A hand-operated lathe chuck is driven by a screw spindle lying across its body. When the jaws are opened, or grip in a bore, the spindle pushes outward. This part must stop it and pass the push into the body. We need 1,500 a year, one per chuck.

Distances run outward along the spindle axis from a shoulder in the body:

- Body: 32 mm hole through the shoulder; M36 × 1.5 thread from 3 to 15 mm; then an open 42 mm mouth.
- Spindle: 31 mm collar, its face 0.1 mm inside the shoulder; 25.8 mm head turning freely and reaching out to 21 mm.
- Locking dowel: 8 mm, in an 8.1 mm hole through the body, square to the axis at 8 mm, its tip 14 mm from the axis.

The push reaches 91 kN at 190 Nm on the key. The collar then drags anticlockwise, seen from outside. The spindle is already in place when this part is fitted. Expect grease, coolant and fine chips.

The part has to hold 91 kN while the spindle head turns through it, so it is a threaded ring, turned from 42CrMo4 and hardened.

The 26 mm bore clears the head by 0.2 mm on diameter and leaves the collar a face of 26 to 31 mm: 91 kN / 224 mm² ≈ 406 MPa, which is why it is hardened. Behind that face the plain 34 mm nose carries 91 kN / 377 mm² ≈ 241 MPa. The nose passes inside the body's thread and meets the shoulder, which fixes the ring's position. The M36 × 1.5 thread fills the 12 mm available, so the ring is 15 mm long and ends level with the mouth's floor.

The head sticks out through the ring, so a central key cannot turn it. A slot 4 mm wide and 2 mm deep across the outer face takes a tubular driver instead.

The collar drags in the unscrewing direction, so the dowel enters an 8.1 mm hole. Its flat floor leaves 0.8 mm of wall to the bore; a pointed drill would break through.

Made beforehand, this hole would miss the dowel: the ring stops turning where its nose meets the shoulder, and 0.1 mm of difference along the 1.5 mm thread shifts that by 24°, or 7.5 mm at the rim. So the ring is turned, slotted and hardened without it, and screwed tight into its own body. Only then is the hole cut, through the body's 8.1 mm hole with a flat-ended carbide mill, down to 13.8 mm from the axis; ring and body stay together from there on. The hole may come at any angle to the slot, since 0.95 mm of steel stays between their levels. The program shows the finished ring, with the two at right angles.

CAD program (CadQuery, mm):

```python
"""Thrust ring."""

import cadquery as cq

FLOAT = 0.2  # room between the dowel's tip and the floor of its hole
HEAD_D = 26
COLLAR_Y = 74
MOUTH_Y = 89
THRUST_M = 36
THRUST_NOSE_D = 34
PLAIN_L = 3
DRIVE_SLOT = (4, 2)
DOWEL_Y = 82
DOWEL_HOLE_D = 8.1
DOWEL_IN = 4

LENGTH = MOUTH_Y - COLLAR_Y
THRUST_RING = [
    (HEAD_D / 2, 0),
    (THRUST_NOSE_D / 2, 0),
    (THRUST_NOSE_D / 2, PLAIN_L),
    (THRUST_M / 2 - 1, PLAIN_L),
    (THRUST_M / 2, PLAIN_L + 1),
    (THRUST_M / 2, LENGTH),
    (HEAD_D / 2, LENGTH),
]
THRUST_RING = list(dict.fromkeys(THRUST_RING))

ring = cq.Workplane("XZ").polyline(THRUST_RING).close().revolve(360, (0, 0), (0, 1))

drive_slot = (
    cq.Workplane("XY", origin=(0, 0, LENGTH))
    .rect(THRUST_M, DRIVE_SLOT[0])
    .extrude(-DRIVE_SLOT[1])
)

# Cut last, through the body's dowel hole, with the hardened ring tight on its shoulder:
# the angle to the drive slot differs from ring to ring
dowel_start = THRUST_M / 2 - DOWEL_IN - FLOAT
dowel_hole = (
    cq.Workplane("XZ", origin=(0, -dowel_start, DOWEL_Y - COLLAR_Y))
    .circle(DOWEL_HOLE_D / 2)
    .extrude(THRUST_M - dowel_start)
)

result = ring.cut(drive_slot).cut(dowel_hole)
```
